- A small lid that closes the cable exit of a motor's encoder and keeps the cable from being pulled out.
- It goes on a flat seat, 30 mm wide and 19 long, tilted 25 degrees down toward the front. Datum: the middle of the seat's front edge.
- Two M2.5 threads lie 10.3 mm to each side and 9.3 back.
- The cable, 8 mm thick, comes out square to the seat, midway between them.
- A rubber seal 1.5 mm thick covers the seat, to be squeezed to 1.2. It has 5 mm holes round the screws.
- A 9.6 mm ferrule is crimped on the cable below the seal and must not pass.
- The housing's front below the seat is upright; its rear wall slopes at 55 degrees to the seat.
- Pull on the cable: 100 N. Water jets, about 90 °C.
- Needed: 30,000 a year.

The pull decides the thickness. The ferrule pushes up at the middle, and two screws 20.6 mm apart hold the ends. Taken as a central load, 100 N × 20.6 / 4 = 515 N mm bends the section beside the cable hole, about 7.6 wide and 2.4 thick. That gives about 70 MPa, against some 200 MPa that glass-filled PBT bears cold. The hot strength is to be tested.

The cable hole is 8.6 mm: 0.3 of play round the jacket, and 0.5 less than the ferrule all round.

Two bosses, 4.8 in diameter and 1.2 high, pass through the seal and stand on the seat. They set its squeeze to a fifth, however hard the screws are turned.

The front face stands upright and the back carries on the housing's slope, so the lid ends flush in line with its seat. It is moulded and parted at its underside, with sides drafted by 2 degrees.

The part in FreeCAD (millimetres):

```python
"""Encoder cable cap. A wedge on the turret, the part of the housing that bears the seat: once fitted, its front stands upright, and its back carries on the turret's rear slope.

Drawn with the seat level: y runs rearward along it, and z square out of it. The origin is 1.2 above the middle of the seat's front edge, level with the lid's underside.
"""

import math
import FreeCAD as App
import Part
from FreeCAD import Vector

MOULD_DRAFT = 1
STOP_D = 4.8  # bosses that pass through a gasket and limit its squeeze to a fifth
TURRET_W = 30
SEAT_SLOPE = 25
BACK_SLOPE = 30
SEAT_LONG = 19
LID_T = 2.4
LID_SCREW_X = 10.3
LID_ROW = 9.3
LID_HOLE = 2.8
THIN_CABLE = 8
LID_PLAY = 0.6
CAP_GASKET_GAP = 1.2


def tan(degrees):
    return math.tan(math.radians(degrees))


def prism(points, direction):
    return Part.Face(Part.makePolygon(points + points[:1])).extrude(direction)


def lid_holes(cable, screw):
    return [
        Part.makeCylinder(d / 2, 4 * LID_T, Vector(x, LID_ROW, -2 * LID_T))
        for x, d in ((0, cable), (-LID_SCREW_X, screw), (LID_SCREW_X, screw))
    ]


front, top, back = CAP_GASKET_GAP * tan(SEAT_SLOPE), LID_T, SEAT_LONG - CAP_GASKET_GAP / tan(SEAT_SLOPE + BACK_SLOPE)
wedge = prism([
    Vector(-TURRET_W, front, 0),
    Vector(-TURRET_W, back, 0),
    Vector(-TURRET_W, back - top / tan(SEAT_SLOPE + BACK_SLOPE), top),
    Vector(-TURRET_W, front + top * tan(SEAT_SLOPE), top),
], Vector(2 * TURRET_W, 0, 0))

half_w = (TURRET_W - 0.3) / 2
half_top = half_w - top * tan(2 * MOULD_DRAFT)
sides = prism([
    Vector(-half_w, 0, 0),
    Vector(half_w, 0, 0),
    Vector(half_top, 0, top),
    Vector(-half_top, 0, top),
], Vector(0, SEAT_LONG, 0))

cap = wedge.common(sides).removeSplitter().Solids[0]
cap = cap.makeFillet(0.4, [e for e in cap.Edges if e.CenterOfMass.z > top - 0.01])
stops = [
    Part.makeCylinder(STOP_D / 2, CAP_GASKET_GAP, Vector(side * LID_SCREW_X, LID_ROW, -CAP_GASKET_GAP))
    for side in (-1, 1)
]
cap = cap.fuse(stops).removeSplitter()
cap = cap.cut(lid_holes(THIN_CABLE + LID_PLAY, LID_HOLE)).removeSplitter()

result = cap
Part.show(result)
```
